- Turns air pressure into push in a 40 mm bore; two per cylinder, 3,000 a year.
- Datum: the face that lands, z away from it.
- It lands on a rubber ring, 20 to 30 mm across, inside a spigot of 37 mm bore. The spigot's end is then at z = 0.1, and the ring may give 1 mm more.
- Carries: seal 40 × 32 × 3; split guide ring 40 × 35 × 2.5; ring magnet 33 × 25 × 2.
- A cover closes the far side. Its 24.8 mm hub bears on this part at z = 6.2, and its rim lies at z = 8.8.
- Rod stud: 8.27 mm shank with an 8 × 1.5 O-ring already on it when the piston is slid on, cover side first.
- Clamp 6.3 kN by a nut or rod end on the landing face, plus up to 2,400 N of push.

Seal, magnet and guide ring all have to fit within a few millimetres, so I stack them closely in one turned piece of 6061-T6. All features but the landing face are cut in one chucking; then it is parted off and faced.

The landing face is only 36.4 mm across for the first 1.3 mm. It dips into the spigot, and the 39.5 mm rim stays 0.2 mm clear even when the rubber has given its full 1 mm.

The seal groove is 3.2 mm wide with a 32 mm root. Behind it stands a cup, 33.2 mm inside and 35 mm outside, 2.5 mm high. The magnet lies in it and the guide ring runs round it. The cup stops 0.1 mm short of the cover's rim, so the clamp force goes through the hub alone.

The O-ring recess, 10.8 mm across and 2 mm deep, is open towards the cover. A closed groove could not slide over a ring that is already on the shank.

The model, in CadQuery:

```python
"""Piston."""

import cadquery as cq

BORE = 40
EDGE = 0.3
GLAND_W = 2
PISTON_D, PISTON_BORE, DISC_T = 39.5, 8.3, 6.2
FACE_D, FACE_H = 36.4, 1.3  # the landing face dips into the spigot, so the rim never lands
RING_ROOT_D = 32
RING_Z = 3.8
RING_GROOVE_W = 3.2
CUP_BORE = 33.2
CUP_D = 35
CUP_H = 2.5
STUD_GLAND_D = 10.8

piston = (
    cq.Workplane("XY")
    .circle(FACE_D / 2)
    .extrude(FACE_H)
    .faces(">Z")
    .workplane()
    .circle(PISTON_D / 2)
    .extrude(DISC_T - FACE_H)
    .faces(">Z")
    .workplane()
    .circle(CUP_D / 2)
    .circle(CUP_BORE / 2)
    .extrude(CUP_H)  # the magnet lies in this cup, the guide ring round it
    .pushPoints([(0, 0)])
    .cboreHole(PISTON_BORE, STUD_GLAND_D, GLAND_W)  # open recess: it slides over the O-ring, which is on the shank by then
)
piston = piston.edges(cq.selectors.RadiusNthSelector(1)).edges(">Z").chamfer(EDGE)
piston = piston.faces("<Z").edges().chamfer(EDGE)

# groove of the piston seal
groove = (
    cq.Workplane("XY", origin=(0, 0, RING_Z))
    .circle(BORE / 2)
    .circle(RING_ROOT_D / 2)
    .extrude(RING_GROOVE_W / 2, both=True)
)

result = piston.cut(groove)
```
